A heated vacuum gauge hangs its oven, circuit boards and case on its inlet tube, so that no force reaches the pressure capsule at the tube's end. This part joins them to the tube.

Heights are from the upper face of the oven's floor, on which the part sits:
- The 316L tube, 12.7 mm outside diameter, runs through the centre.
- The oven's wall round the part has a 45.2 mm bore and must be centred by it. Its inside corner may have a small radius.
- The capsule's face is at 5.5 mm and must never be touched.
- Three M3 screws come up through the floor on a 19.5 mm radius, 120° apart, and end at 3.45 mm. Each pulls with about 330 N.
- A push on the gauge's front adds a 7.9 N·m tilting moment.
- The part runs at 100 °C for years and goes through a 250 °C bake.

Yearly need: 3,000.

The screws set the thickness. They reach 3.45 mm into the part, so a 4 mm disc takes all of that thread and still leaves 1.5 mm of air below the capsule.

I make it of 316L, like the tube, so that the two weld together without filler. The 12.8 mm bore leaves 0.05 mm a side for the weld. The outside is 45 mm, 0.1 mm a side inside the oven's 45.2 mm bore, which centres the oven. A 0.5 mm chamfer on the lower edge keeps clear of the radius in the oven's corner, so the disc sits flat.

The wide disc also resists tilting. The oven can rock only about the chamfered edge, at 22 mm radius. The three screws hold against that with 990 N × 22 mm = 21.8 N·m, over two and a half times the 7.9 N·m. The disc is turned, and the three M3 holes are then machined on their 19.5 mm radius.

The model, in OpenSCAD:

```openscad
// Collar.

$fn = 96;

SOCKET_D = 12.8;
COLLAR_D = 45;
COLLAR_T = 4;
COLLAR_EDGE = 0.5;
BOLT_R = 19.5;

THIRDS = [30, 150, 270];

eps = 0.01;

// rod with its lower edge chamfered
module rod(d, z0, z1, edge) {
    rotate_extrude()
        polygon([
            [0, z0],
            [d / 2 - edge, z0],
            [d / 2, z0 + edge],
            [d / 2, z1],
            [0, z1]
        ]);
}

module bore(d, z0, z1) {
    translate([0, 0, z0 - eps])
        cylinder(d = d, h = z1 - z0 + 2 * eps);
}

// oven, boards and case hang on the tube by this collar, so that their forces pass the capsule by
difference() {
    rod(COLLAR_D, 0, COLLAR_T, COLLAR_EDGE);
    bore(SOCKET_D, 0, COLLAR_T);
    for (a = THIRDS)
        rotate(a - 30)
            translate([BOLT_R, 0, 0])
                bore(3, 0, COLLAR_T);
}
```
